I need the core for the front length of a conveyor screw that moves fertilizer.

The flights are 228 outside, 3 thick and have a pitch of 134. They cover 3,618 of the core's 3,624 length, and the tube round them has a bore of 248. They are wound on edge from stainless strip, which bends no tighter than a mean radius of 1.5 strip widths. The core's outside must suit that.

At each end a turned plug, 50 long, fits inside the core and holds a shaft. One M10 bolt passes through core, plug and shaft, 25 from the end. Both bolts lie in the same plane. The plugs will be turned to your bore.

The screw is carried by bearings just beyond its ends and is driven at its rear end with up to 290 Nm at 377 rpm. The core stands in abrasive, corrosive granules. Yearly need: 150.

The strip sets the diameter. With a core of d, the strip is (228 − d)/2 wide and its mean radius is (228 + d)/4. A mean radius of 1.5 widths gives d = 114, and anything thinner cannot be wound. A thicker core would only take room from the granules.

A 2 mm wall is enough. The torque shears the pipe at 7 MPa. The bolt holes work harder: 290 Nm across 112 mm is 2.6 kN on each wall, or 129 MPa of bearing pressure under an M10 bolt. With its flights the screw weighs about 11 kg a metre and sags some 1.1 mm between bearings, against 10 of clearance.

I use stock 304 stainless tube, which welds to the flights and resists the fertilizer. It is sawn to 3,624 and drilled through at both ends in one jig, 10.2 for the M10 bolts, so that the holes line up.

CAD program (FreeCAD, mm):

```python
"""Floor pipe."""

import FreeCAD as App
import Part
from FreeCAD import Vector

CORE = 114
CORE_T = 2
FLOOR_FLIGHT = (134, 9)
FLOOR_SECTIONS, FLIGHT_START = (3, 2), 3  # two lengths of floor screw with a hanger bearing between them
BUSHING = 50
CROSS_HOLE = 10.2
FLOOR_PIPE = FLOOR_SECTIONS[0] * FLOOR_FLIGHT[0] * FLOOR_FLIGHT[1] + 2 * FLIGHT_START

length = FLOOR_PIPE

cross_holes = [
    Part.makeCylinder(CROSS_HOLE / 2, 2 * CORE, Vector(-CORE, 0, z), Vector(1, 0, 0))
    for z in (BUSHING / 2, length - BUSHING / 2)
]

outer = Part.makeCylinder(CORE / 2, length)
bore = Part.makeCylinder(CORE / 2 - CORE_T, length)
result = outer.cut(bore).cut(cross_holes)

Part.show(result)
```
